This cover closes the back of a key box door and holds three AAA cells (10.5 × 44.5). Outdoors, 50,000 a year. Millimetres: x from centreline, y up from the box's foot, z inward from the cover's outer face.

- Door rim at z 2: half-width 29.9 at y 34, foot y 9.9, top y 97.9; M2 screws at (±25.2, 15), (±26.6, 61), (±22.5, 91.3).
- Cells: along x, axes z 7, y 27, 37.7 and 48.4, alternating.
- Contacts: 0.2 strip at x ±25.1, widths 8.8 and 19.5; two have tails to the board side.
- Lid: 1.3 thick, 50.1 × 35.3, 8 mm snap arms above and below.
- Board: back at z 18.9; a gasket round its controller and H-bridge needs a rib, 40 × 23 about y 38.5, crest z 17.2. A pin must reach its reset key at (7.5, 54.6) through the bay, and its buzzer must be heard.
- Lead: 1 mm thick, from the tail at (25.1, 48.4) to the board's foot, held along the outside of the gasket's rib.
- Loose dowels: ends z 3.3 at (14.5, 86.5), (−4.35, 87.7), (21.1, 76.5), (−10.3, 81.4).

Water must drain. A reversed cell mustn't connect.

The cover insulates the cells and needs many small ribs, so it is moulded in ABS. A 2 mm plate follows the door's rim. From it a bay of 50.4 × 35.8 mm, 12.3 deep with 1.3 mm walls, sinks in between plate and board.

Ribs at both ends form slots for the contacts. They are 0.08 mm narrower than the strip, so the contacts are pushed in and stay. At each plus end a rib 3 mm high lets the small nub pass but stops a flat end 0.2 mm short of the contact. Plus and minus signs are sunk in the floor.

The gasket's rib, 1.3 mm thick and 3.6 high, stands on the bay's back. Four studs end 0.3 mm from the dowels and keep them in. Windows in the bay catch the lid's arms and let the tails through. Nine slots along the foot drain the space behind.

The model, in CadQuery:

```python
"""Inner cover. Its outer face lies on z = 19, so z is 19 more here than in the brief."""

from math import asin, cos, radians, sin, tan
import cadquery as cq

OPENING = dict(waist=33.3, waist_y=34, side_r=620, top=101.3, crown_r=200, head_r=16)
DRAFT = 1
CORE_DRAFT = 1.5
FACE_Z = 37.5
LEDGE, LEDGE_Z, GAP = 2.5, 35, 0.5  # ledge behind the door's flange
DOOR_WALL = 2
TRAY_Z = 21
TRAY_Y = 9.5
TRAY_R = 5
COVER_SCREWS = [(-25.2, 15), (25.2, 15), (-22.5, 91.3), (22.5, 91.3), (-26.6, 61), (26.6, 61)]
SCREW_HOLE = 2.4
RESET = (7.5, 54.6)
PINHOLE = 1.5
BOLT_W = 12
BOLT_NOTCH = (3.3, 7.4)
PLAY = 0.2
BALANCE = (-10.3, 81.4)
TEETH = 72
SECTOR_TEETH = 7
PIVOT = (14.5, 86.5)
FINGER = 10
FINGER_R = 1.5
STOP_R = 12
ROCK = 11
CASE_WALL = 1.2
DOWEL = (2, 12)
COVER_T, DRAIN, DRAIN_Y, DRAIN_PITCH, DRAINS = 2, (2.5, 5.2), 14.5, 4.5, 9  # slots for water and the buzzer's sound
SEAL, SEAL_Y, SEAL_RIB = (40, 23), 38.5, (1.3, 3.6)  # rib on the bay's floor, round the controller and the H-bridge
LEAD_POSTS = [(22.3, 44), (22.3, 32), (16.5, 24.7), (0, 24.7)]
BAY, BAY_Y, BAY_Z, BAY_WALL, BAY_DRAFT = (50.4, 35.8), 37.7, 31.3, 1.3, 0.5
CELL_PITCH = 10.7
TAIL = (2.4, 3.1)
CONTACT_W = 8.8
CONTACT_GRIP = 0.04
GUARD_X, GUARD, SIGN = 21.2, (1.4, 7, 3), (4, 0.8, 0.3)  # ribs that only a plus nub passes, and polarity signs
LID_T = 1.3
ARM = (8, 1)
CATCH_Z = 29
INSIDE_Z = FACE_Z - DOOR_WALL
TRAY_END = (LEDGE_Z - TRAY_Z) * tan(radians(CORE_DRAFT))
COVER_Z = TRAY_Z - COVER_T
FLOOR_Z = INSIDE_Z - CASE_WALL
NOTCH_FOOT = PIVOT[1] + FINGER * sin(radians(ROCK)) - FINGER_R - PLAY
SECTOR_HALF = SECTOR_TEETH * 180 / TEETH
STOP_ANGLE = radians(ROCK + SECTOR_HALF) + asin(DOWEL[0] / 2 / STOP_R)
BOLT_STOP = BOLT_NOTCH[0] / 2 - BOLT_W / 2, NOTCH_FOOT + DOWEL[0] / 2
SECTOR_STOP = PIVOT[0] + STOP_R * sin(STOP_ANGLE), PIVOT[1] - STOP_R * cos(STOP_ANGLE)
DOWELS = [PIVOT, BOLT_STOP, SECTOR_STOP, BALANCE]
CONTACT_X = BAY[0] / 2 - (BAY_Z - COVER_Z) * tan(radians(BAY_DRAFT))
SEAL_Z = BAY_Z + BAY_WALL
WINDOW_Z, WINDOW_DRAFT = BAY_Z + 2, 3


def level(z, x=0, y=0):
    return cq.Workplane("XY", origin=(x, y, z))


def span(x0, x1, y0, y1, z0, z1, angle):
    """A block given by its edges at z0; it narrows by the angle on the way to z1."""
    base = level(z0, (x0 + x1) / 2, (y0 + y1) / 2)
    return base.rect(abs(x1 - x0), abs(y1 - y0)).extrude(z1 - z0, taper=angle)


def rounded(width, height, r, y, z0, z1):
    """A block with rounded corners, sized at z0; it narrows by the bay's draft on the way to z1."""
    sketch = cq.Sketch().rect(width, height).vertices().fillet(r).reset()
    return level(z0, 0, y).placeSketch(sketch).extrude(z1 - z0, taper=BAY_DRAFT)


def tray():
    """The outline of the rim on the door's back, at its end."""
    s = OPENING
    inset = LEDGE + GAP + TRAY_END
    foot = TRAY_Y + TRAY_END
    sides = [
        cq.Location((side * (s["waist"] + s["side_r"]), s["waist_y"], 0), (0, 0, 1), 90)
        for side in (-1, 1)
    ]
    return (
        cq.Sketch()
        .push([(0, (foot + 130) / 2)])
        .rect(120, 130 - foot)
        .reset()
        .push([(0, s["top"] - s["crown_r"])])
        .circle(s["crown_r"] - inset, mode="i")
        .reset()
        .push(sides)
        .circle(s["side_r"] + inset, mode="s")
        .reset()
        .vertices(">Y")
        .fillet(s["head_r"] - inset)
        .reset()
        .vertices("<Y")
        .fillet(TRAY_R - TRAY_END)
        .reset()
    )


def bay_form(grow, z):
    return rounded(BAY[0] + 2 * grow, BAY[1] + 2 * grow, 0.5 + grow, BAY_Y, COVER_Z, z)


def seal_ring():
    width, height = SEAL_RIB
    top = SEAL_Z + height
    grow = height * tan(radians(BAY_DRAFT))
    outer = rounded(SEAL[0] + width, SEAL[1] + width, 3 + width / 2, SEAL_Y, SEAL_Z, top)
    inner = rounded(
        SEAL[0] - width + 2 * grow, SEAL[1] - width + 2 * grow, 3 - width / 2 + grow, SEAL_Y, top, SEAL_Z
    )
    return outer.cut(inner)


def window(x, y, width, height, z):
    """An opening sized at z, which widens towards the board's side."""
    grow = 2 * (WINDOW_Z - z) * tan(radians(WINDOW_DRAFT))
    return level(WINDOW_Z, x, y).rect(width + grow, height + grow).extrude(z - WINDOW_Z, taper=WINDOW_DRAFT)


slot = CONTACT_W / 2 - CONTACT_GRIP
edge = CELL_PITCH + slot

cover = (
    level(COVER_Z)
    .placeSketch(tray())
    .extrude(COVER_T)
    .cut(level(COVER_Z).pushPoints(COVER_SCREWS).circle(SCREW_HOLE / 2).extrude(COVER_T))
    .cut(
        level(COVER_Z, 0, DRAIN_Y)
        .rarray(DRAIN_PITCH, 1, DRAINS, 1)
        .rect(*DRAIN)
        .extrude(COVER_T)
        .edges("|Z")
        .fillet(0.8)
    )
    .union(bay_form(BAY_WALL, SEAL_Z))
    .cut(bay_form(0, BAY_Z))
    .union(seal_ring())
    .union(level(SEAL_Z).pushPoints(LEAD_POSTS).circle(0.7).extrude(1.8, taper=DRAFT))
)

for row, plus in ((-1, -1), (0, 1), (1, -1)):
    y = BAY_Y + row * CELL_PITCH
    cover = (
        cover.union(
            span(
                plus * GUARD_X, plus * (GUARD_X + GUARD[0]),
                y - GUARD[1] / 2, y + GUARD[1] / 2,
                BAY_Z, BAY_Z - GUARD[2], DRAFT,
            )
        )
        .cut(level(BAY_Z, 0, y).pushPoints([(-15, 0), (15, 0)]).rect(SIGN[0], SIGN[1]).extrude(SIGN[2]))
        .cut(level(BAY_Z, plus * 15, y).rect(SIGN[1], SIGN[0]).extrude(SIGN[2]))
    )

# ribs that hold the contacts' edges and carry the lid
ribs = []
for side in (-1, 1):
    for y0, y1 in ((edge, BAY[1] / 2 + 0.5), (-edge, -BAY[1] / 2 - 0.5), (slot, CELL_PITCH - slot)):
        lip = 0.8 if y1 > y0 else -0.8
        ribs.append((side * (CONTACT_X - 1), side * (CONTACT_X + 0.5), side * y0, side * y1))
        ribs.append((
            side * (CONTACT_X - 1.6), side * (CONTACT_X - 0.4),
            side * (y0 - lip), side * (y1 + lip * (abs(y1) < edge)),
        ))
    for x in (-12, 12):
        ribs.append((x - 0.6, x + 0.6, side * (1.5 * CELL_PITCH), side * (BAY[1] / 2 + 0.5)))
for x0, x1, y0, y1 in ribs:
    cover = cover.union(span(x0, x1, BAY_Y + y0, BAY_Y + y1, BAY_Z, COVER_Z + LID_T, BAY_DRAFT))

cover = cover.union(
    level(BAY_Z, 0, BAY_Y)
    .pushPoints([(0, -CELL_PITCH / 2), (0, CELL_PITCH / 2)])
    .rect(30, 1.2)
    .extrude(-2.5, taper=DRAFT)
)

# studs that keep the dowels in
cover = cover.union(
    level(TRAY_Z)
    .pushPoints(DOWELS)
    .circle((DOWEL[0] + 0.6) / 2)
    .extrude(FLOOR_Z - DOWEL[1] - 1.5 * PLAY - TRAY_Z, taper=CORE_DRAFT)
)

# Openings for the lid's barbs, the terminals' tails and the reset key, cored from the board's side.
for side in (-1, 1):
    cover = cover.cut(window(0, BAY_Y + side * (BAY[1] / 2 + 1.4), ARM[0] + 1, 3.2, CATCH_Z)).cut(
        window(side * (CONTACT_X - 0.6), BAY_Y + side * CELL_PITCH, 1.2, TAIL[0] + 0.2, BAY_Z)
    )
cover = cover.cut(
    level(WINDOW_Z, *RESET)
    .circle(PINHOLE / 2 + (WINDOW_Z - BAY_Z) * tan(radians(WINDOW_DRAFT)))
    .extrude(BAY_Z - WINDOW_Z, taper=WINDOW_DRAFT)
)

result = cover
```
